A cabinet door presses a plunger switch when it shuts. This part holds the switch behind the head of the door opening. Datum: the plunger's axis, at the inner face of the steel door frame; x sideways, z up.

1. The frame is flat sheet. Its opening's upper edge is at z = 57, and a wire rail is fixed at z = 97. The part is welded to the frame between them.
2. The switch sits on the part's inner side. Its body spans x = ±32 and z = -10 to 28, with M4 threads at x = ±26, z = 18.
3. The plunger is 30 x 10 mm and passes through toward the door.
4. It pushes with 5 N, and the switching point may shift by 0.2 mm at most.
5. An inverter is carried in past the part, 43 mm from the plunger's axis.
6. Indoor side of an outdoor cabinet. 400 a year.

The plunger's axis lies 57 mm below the frame's edge, so the part is a small cantilever. A flat plate is enough: 2 mm galvanised sheet, laser cut, with no bend. It is welded to the frame and coated with it.

The plate is 72 mm wide, which covers the switch and leaves 7 mm for the passing inverter. It runs from z = -12 to 76. That gives a 19 mm lap on the frame for welding and stays clear of the wire rail. Under 5 N it gives way at the plunger's axis by about 5 x 57³ / (3 x 206,000 x 48) = 0.03 mm.

A 32 x 12 mm window gives the plunger 1 mm on every side. Two 4.5 mm holes take the M4 screws from the door side. The corners have a 4 mm radius, as hands and equipment pass here.

The part in build123d (millimetres):

```python
"""Switch plate. Hangs behind the head of the opening; the switch's plunger is at the origin."""

from build123d import *

PLATE = 2
SWITCH_PLATE = (72, 88)
SWITCH_SCREW_X = 26
SWITCH_SCREW_Z = 18
CUT = Mode.SUBTRACT

with BuildPart() as plate:
    with BuildSketch(Plane.XZ):
        with Locations((0, SWITCH_PLATE[1] / 2 - 12)):
            RectangleRounded(*SWITCH_PLATE, 4)
        Rectangle(32, 12, mode=CUT)
        with Locations(*[(s * SWITCH_SCREW_X, SWITCH_SCREW_Z) for s in (-1, 1)]):
            Circle(2.25, mode=CUT)
    extrude(amount=-PLATE)

result = plate.part
```
